Design the floor of a welded transformer tank, 40 a year. It must stay oil-tight outdoors, with oil at up to 100 °C.

Take the tank's middle as datum. The walls stand on the floor; they are 8 mm thick and measure 2,290 by 880 mm over their outer faces. Their joint needs a weld from outside. Below, two skids run across the tank. Each bears on two strips, 400 to 453 mm and 617 to 670 mm from the middle. Cross ties between them carry the floor too, 302 mm either side of its long centreline.

Inside, the core and coils, about 4 t, rest on two feet, 100 mm wide and 600 mm long, centred over the skids. Locating pins and gussets are welded on.

The oil can press down with 0.7 bar. Before filling, the tank is pumped to full vacuum. No pipe enters from below.

The largest unsupported bay lies between skids and ties, 800 by 604 mm. As a plate held at its edges it sees about 0.42 × 0.1 MPa × (604 / 12)² = 106 MPa under full vacuum, and less under 0.7 bar of oil. 12 mm of S355 carries both with a wide margin.

The core's feet stand over the 164 mm gaps in the skids. Each puts 19.6 kN / 600 mm = 33 N/mm on the plate. That bends it with 33 × (164 / 4 - 100 / 8) = 940 N·mm per mm, or 39 MPa, so the gaps need no packing.

The floor measures 2,320 by 910 mm. The 15 mm lip outside the walls gives the outer weld a ledge to lie on.

No pipe enters from below, so it has no holes. The plate is cut to size, and all its edges are broken by 0.5 mm for hands and paint. That takes in the four upright edges at its corners: they stand out beyond the walls, and would stay sharp if only the edges round the top and bottom faces were broken.

The part in FreeCAD (millimetres):

```python
"""Tank floor."""

import FreeCAD as App
import Part
from FreeCAD import Vector

EDGE_BREAK = 0.5
TANK_L = 2290
TANK_W = 880
FLOOR_T, FLOOR_LIP = 12, 15


def slab(length, width, thickness):
    """A rectangular plate about its middle, from z = 0 up."""
    return Part.makeBox(length, width, thickness, Vector(-length / 2, -width / 2, 0))


blank = slab(TANK_L + 2 * FLOOR_LIP, TANK_W + 2 * FLOOR_LIP, FLOOR_T)

# all edges, with the upright ones at the corners
result = blank.makeChamfer(EDGE_BREAK, blank.Edges)
Part.show(result)
```
